- Holds a rubber-like end buffer in a linear axis and takes the blow when the slide overruns.
- Datum: the point on the axis floor below the buffer's base. The buffer's axis lies 33 mm above the floor, along the travel. It is 15 mm in diameter and has an M4 stud 6 mm long.
- Blow: up to 2 kN along the buffer's axis.
- The floor is 7 mm aluminium. A rib 3 mm high runs along it. Seen from the buffer, it lies 3.5 to 7 mm to one side of the datum at one end of the axis and to the other side at the other end.
- Free room: 13 mm toward the slide, where the rail begins, 16 mm behind, 40 mm wide, 42 mm high.
- One piece must serve either end. 1,500 a year.

The blow acts 33 mm up and tries to tip the block backwards, so its screws belong on the slide's side, as far as possible from the rear edge. A foot 12 mm long and 10 mm high reaches under the buffer and takes two M5 screws, 26 mm apart. They lie 21 mm from the rear edge, so each holds 2,000 x 33 / 21 / 2 = 1.6 kN.

The upright is 36 wide and 15 deep. Just above the foot it bends with 2,000 x 23 N mm over 1,350 mm³, which is 34 MPa and easy for 6061.

A channel 15.5 wide and 3.5 deep, centred underneath, clears the rib on either side, so the same block is simply turned round for the other end. It is milled from a block in two set-ups; the M4 thread, 8 mm deep, follows in a jig.

The part in CadQuery (millimetres):

```python
"""Buffer block."""

import cadquery as cq

SEAM = 0.5
PITCH = {3: 0.5, 4: 0.7, 5: 0.8, 6: 1, 8: 1.25}
CLEAR = {3: 3.4, 4: 4.5, 5: 5.5, 6: 6.6, 8: 9}
RAIL_W = 15
BUFFER_D = 15
BUFFER_STUD = 6
BUFFER_X = -22
BUFFER_Z = 33
BUFFER_BLOCK, BUFFER_FOOT, BUFFER_SCREW_X = (36, 15, BUFFER_Z + BUFFER_D / 2), (12, 10), 13
RIB_W = 3.5
RIB_H = 3
RAIL_X = -18


def tap(body, plane, m, depth):
    """Blind tapped hole, with the core drilled three pitches further."""
    body = body.copyWorkplane(plane).circle(m / 2).cutBlind(-depth)
    return body.copyWorkplane(plane).circle((m - PITCH[m]) / 2).cutBlind(-(depth + 3 * PITCH[m]))


BUFFER_BLOCK_SPOTS = [(s * BUFFER_SCREW_X, -BUFFER_FOOT[0] / 2) for s in (-1, 1)]
RIB_RELIEF = (
    2 * (BUFFER_X - RAIL_X + RAIL_W / 2 + RIB_W) + 1.5,
    BUFFER_FOOT[0] + BUFFER_BLOCK[1],
    RIB_H + SEAM,
)

width, depth, height = BUFFER_BLOCK
front = cq.Workplane("XY", origin=(0, -BUFFER_FOOT[0], 0))

stop = (
    cq.Workplane("XY")
    .box(width, depth, height, centered=(True, False, False))
    .union(front.box(width, *BUFFER_FOOT, centered=(True, False, False)))
    .cut(front.box(*RIB_RELIEF, centered=(True, False, False)))
    .copyWorkplane(cq.Workplane("XY"))
    .pushPoints(BUFFER_BLOCK_SPOTS)
    .circle(CLEAR[5] / 2)
    .cutBlind(BUFFER_FOOT[1])
)
stop = tap(stop, cq.Workplane("XZ", origin=(0, 0, BUFFER_Z)), 4, BUFFER_STUD + 2)

result = stop
```
